The two halves of a robot's bumper rail end beside a drive wheel, where the floor plate has an opening 206 mm long and cannot hold them. This part spans the opening and backs the rails' free ends against a 1 kN push inward; it must come off for a wheel change, once the side cover and the rails are off, by screws reached from below. Measured outward from the robot's centreline, the tyre's outer face is at 342.5, the rails' inner face at 350 and the side cover's at 371. Up from the plate's top, the rails reach from 2 to 38 and the cover starts at 40. The rail ends meet at the axle line, and the plate has a 7.5 mm hole at 329 on each side, 115 from that line. 400 a year.

Only 7.5 mm lie between tyre and rail, so the bar's wall can be no more than a thin plate. It is 4 mm thick and touches the rails at 350, which leaves the tyre 3.5 mm.

A flat wall is too weak. The push at mid-span gives 1 kN × 230 / 4 = 57 N·m, and a plain 39 × 4 strip would see about 550 MPa. So the top is bent outward over the rails as a flange, to 368. The section grows to about 490 mm³ and the stress falls to 117 MPa, well within S355.

The bottom edge is bent inward as a foot. Its middle 208 mm is cut away, since it would run into the tyre; a 22 mm wide tab stays at each end. Both tabs are tapped M6 for two screws from below. The tabs lie on the plate, and the rails and the side cover shut the bar in, so these come off first, as they must for the wheel itself; the two screws then free the bar, and it slides outward.

The part is laser-cut and bent to a Z, 252 mm long.

The part in FreeCAD (millimetres):

```python
"""Wheel bar. It spans a wheel bay behind the ends of both bumper rails, stiffened by a flange over them; with the side cover and the rails off, two screws free it for a wheel change.

x = 0 is the robot's centreline, y = 0 the axle line and z = 0 the ground, 40 below the floor plate's top."""

import FreeCAD as App
import Part
from FreeCAD import Vector

WIDTH = 750
BUMPER_W = 26
BUMPER_INSET = 9
BASE_Z = 37
BASE_T = 3
RAIL_T = 3
RAIL_SCREW_IN = 46
BAR_T, BAR_L, BAR_TOP, BAR_TAB, BAR_TAB_L, BAR_FLANGE = 4, 252, 87, 22, 30, 20
SIDES = (-1, 1)
FLOOR = BASE_Z + BASE_T
RAIL_INSET = BUMPER_INSET + BUMPER_W / 2 + RAIL_T / 2
BAR_X = WIDTH / 2 - RAIL_INSET - (RAIL_T + BAR_T) / 2
BAR_SCREWS = [(WIDTH / 2 - RAIL_SCREW_IN, sy * (BAR_L - BAR_TAB) / 2) for sy in SIDES]


def round_bends(shape, corners, r):
    """Round the full-length edges that run along y through the given (x, z) corners."""
    edges = [e for e in shape.Edges
             if abs(e.Length - BAR_L) < 1e-4
             and any(e.CenterOfMass.distanceToPoint(Vector(x, 0, z)) < 1e-4 for x, z in corners)]
    return shape.makeFillet(r, edges)


inner_x, outer_x = BAR_X - BAR_T / 2, BAR_X + BAR_T / 2
tab_x, flange_x = BAR_X - BAR_TAB_L, BAR_X + BAR_FLANGE
section = [
    (tab_x, FLOOR),
    (outer_x, FLOOR),
    (outer_x, BAR_TOP - BAR_T),
    (flange_x, BAR_TOP - BAR_T),
    (flange_x, BAR_TOP),
    (inner_x, BAR_TOP),
    (inner_x, FLOOR + BAR_T),
    (tab_x, FLOOR + BAR_T),
]
outline = Part.makePolygon([Vector(x, -BAR_L / 2, z) for x, z in section + section[:1]])
part = Part.Face(outline).extrude(Vector(0, BAR_L, 0))

# Inside radius BAR_T, outside radius 2 * BAR_T
part = round_bends(part, [(inner_x, FLOOR + BAR_T), (outer_x, BAR_TOP - BAR_T)], BAR_T)
part = round_bends(part, [(outer_x, FLOOR), (inner_x, BAR_TOP)], 2 * BAR_T)

# Only a tab at each end reaches the floor
gap = BAR_L - 2 * BAR_TAB
part = part.cut(Part.makeBox(WIDTH, gap, 2 * BAR_T, Vector(-WIDTH / 2, -gap / 2, FLOOR)))

for x, y in BAR_SCREWS:
    part = part.cut(Part.makeCylinder(6 / 2, BAR_T, Vector(x, y, FLOOR)))

result = part.removeSplitter()
Part.show(result)
```
